To zero a robot's joint, a fitter lets the axis creep while a sprung gauge pin, 3 mm thick with a 90° point, feels for a mark on the neighbouring link; this part carries that mark. It sits in an 8 mm reamed hole, 13 mm deep from the link's face, in iron, aluminium or steel; the gauge's point rests 7 mm above that face on the same axis, can advance 5 mm, and presses with a few newtons. Five joints per robot make 2,000 a year, in plants that are hosed down.

The mark must last for years under water and dust without paint, which would shift the reading. That calls for bare stainless steel, and 303 turns easily on a bar lathe.

The pin is 18 mm long. Twelve go into the hole, which leaves 1 mm below, and six stand proud. The gauge then rests 1 mm above the pin and has travel to spare for the notch. Beside the pin, that travel would take the point 4 mm below the pin's face, and the creeping joint would bend it. The face ends 3.5 mm from the centre, so the fitter sets the joint by eye to within 3 mm of the notch's centre before letting the gauge out, and creeps no more than 3 mm past it.

The notch is a cone, 5.2 mm across and 1.5 mm deep. A groove would have to be lined up with the joint's motion; a cone works at any turn, so the pin is simply driven in. Its flanks are flatter than the gauge's point, so the point reaches the bottom, and the lowest reading marks zero.

The shank is 8.04 mm, a press fit, with a 1.5 mm long lead at the inner end. The lathe turns it, spots the cone and parts it off in one clamping.

The model, in CadQuery:

```python
"""Notch pin. z = 0 is its notched outer face, 6 mm above the link's face; the shank runs toward -z."""

import cadquery as cq

NOTCH_D, NOTCH_L = 8, 18
NOTCH_PIN = [
    (0, -NOTCH_L),
    (NOTCH_D / 2 - 0.5, -NOTCH_L),
    (NOTCH_D / 2 + 0.02, 1.5 - NOTCH_L),
    (NOTCH_D / 2 + 0.02, -0.5),
    (NOTCH_D / 2 - 0.5, 0),
    (2.6, 0),
    (0, -1.5),
]

result = cq.Workplane("XZ").polyline(NOTCH_PIN).close().revolve(360, (0, 0, 0), (0, 1, 0))
```
